Two fingers of a prosthetic hand move as one, pulled by a link between them. One pin must join all three. Distances start at the near finger's inner face.
- Fingers: plates 4.76 mm thick with 5.00 mm holes; inner faces at 0 and 13.5 mm. Each is clamped from outside by an M3 nut, 2.4 mm high, on a 0.5 mm washer.
- Link: 2.28 mm thick, middle at 2.74, with a 7.00 mm eye that swings on the pin.
- A loose ring, 5 × 8.4 × 1.5 mm, fills the gap between near finger and link.
- Stop: as the hand shuts, the pin lands on a hollow rib of 4.5 mm radius, from 4.2 to 7.9, with up to 860 N.
- Link pull: 400 N at full grip, 1,500 N at overload.
- Sweat may reach it under the glove. 600 a year.

Link, ring and near finger go on from the near end, so the pin steps up from there: M3 stud, 4.98 mm spigot, 6.96 mm journal, then an 8.4 mm collar that fills the space to the far finger. That finger has its own spigot and stud. The ring closes the journal at 2.48 mm, which gives the link 0.2 mm of side play.

The collar also meets the stop. Its 4.2 mm radius lies well in the rib's 4.5, so the load is spread and the journal stays unmarked.

The spigots end 0.56 mm inside the finger plates, so the nuts clamp the fingers and not the pin.

The weak place is the near spigot, beside the journal. Of 1,500 N, about 1,080 goes to the near finger: 1,080 × 3.9 mm / 12.1 mm³ = 348 MPa. Stainless 420, hardened to 48 HRC, carries that with ease, wears well in the eye and resists sweat. The pin is turned from bar, and journal and spigots are ground in one set-up.

The model, in OpenSCAD:

```openscad
// Cross pin, along z. The near finger's inner face, the brief's zero, is at z = 8.1; the far finger lies towards +z.

$fn = 96;

lead = 0.4;  // lead-in chamfers
run = 0.04;  // running clearance, off the shaft
link_y = 9.7;
link_t = 2.28;
finger_t = 4.76;
finger_inner_y = [8.1, 21.6];
spigot_l = 4.2;
spigot_play = 0.02;
stud_l = 5.8;
stud_d = 3;
cross_collar_d = 8.4;
cross_journal_d = 7;
cross_pin_d = 5;
cross_journal_y = [link_y - 0.1, link_y + link_t + 0.1];

spindle_ends = [finger_inner_y[0] - finger_t - stud_l, finger_inner_y[1] + finger_t + stud_l];
cross_spigots_y = [finger_inner_y[0] - spigot_l, finger_inner_y[1] + spigot_l];

// A shaft from start, through steps [diameter, end], chamfered at both ends.
module stepped(start, steps, lead) {
    n = len(steps);
    first = steps[0][0] / 2;
    last = steps[n - 1][0] / 2;
    end = steps[n - 1][1];

    rotate_extrude()
        polygon([
            [0, start],
            [first - lead, start],
            [first, start + lead],
            for (i = [0 : n - 2], j = [i, i + 1]) [steps[j][0] / 2, steps[i][1]],
            [last, end - lead],
            [last - lead, end],
            [0, end]
        ]);
}

stepped(spindle_ends[0], [
    [stud_d, cross_spigots_y[0]],
    [cross_pin_d - spigot_play, cross_journal_y[0]],
    [cross_journal_d - run, cross_journal_y[1]],
    [cross_collar_d, finger_inner_y[1]],
    [cross_pin_d - spigot_play, cross_spigots_y[1]],
    [stud_d, spindle_ends[1]]
], lead);
```
